- Fixed rear seat for the recoil spring of a crawler's track tensioner, passing the spring's force to the rod that runs through it.
- Spring: 24 wire, 120 outside, 72 inside, ground ends; 22.4 kN at rest and 32.6 kN at the end of its stroke.
- Datum: a shoulder on the rod, 38.9 in diameter at its edge, with a 1 mm root radius. The seat ahead of it is 33.06 in diameter and 25 long.
- The spring's end must lie 15 ahead of the datum.
- The whole strut moves 100 lengthwise above the track rollers. Nothing may stand out beyond the spring's own diameter.
- 5 behind the datum, at the rear of the travel, is the mouth of a cylinder.
- Mud and water; 400 a year.

The force comes in on a 96 mm mean coil diameter and leaves through a shoulder of barely 39, so the disc is bent like a dish. Thickness near the rod matters most.

I turn it from C45 and blacken it. The flange is 108 in diameter and 15 thick. A 70 mm boss stands 10 further forward; it centres the coil with 1 all round and makes the plate 25 thick at the rod. Across its middle the plate has a section modulus of about 4,700 mm³, and 32.6 kN × 29 mm / π gives about 64 MPa there.

The bore is 33, a press fit with 0.06 of interference, so the plate cannot rattle or creep along the rod. Its edges are chamfered by 1 to clear the root radius. The shoulder then bears on about 225 mm², or 145 MPa at full stroke, which C45 carries.

The part in CadQuery (millimetres):

```python
"""Spring plate."""

import cadquery as cq

SEAT_D, SEAT_T, SEAT_BORE, BOSS_D, BOSS_L = 108, 15, 33, 70, 10

plate = (
    cq.Workplane("XY")
    .circle(SEAT_D / 2)
    .extrude(SEAT_T)
    .faces("<Z or >Z")
    .edges()
    .chamfer(1)
    .faces(">Z")
    .workplane()
    .circle(BOSS_D / 2)
    .extrude(BOSS_L)
    .faces(">Z")
    .edges()
    .chamfer(2)
    .faces(">Z")
    .workplane()
    .hole(SEAT_BORE)
    .edges(cq.selectors.RadiusNthSelector(0))
    .chamfer(1)
)

result = plate
```
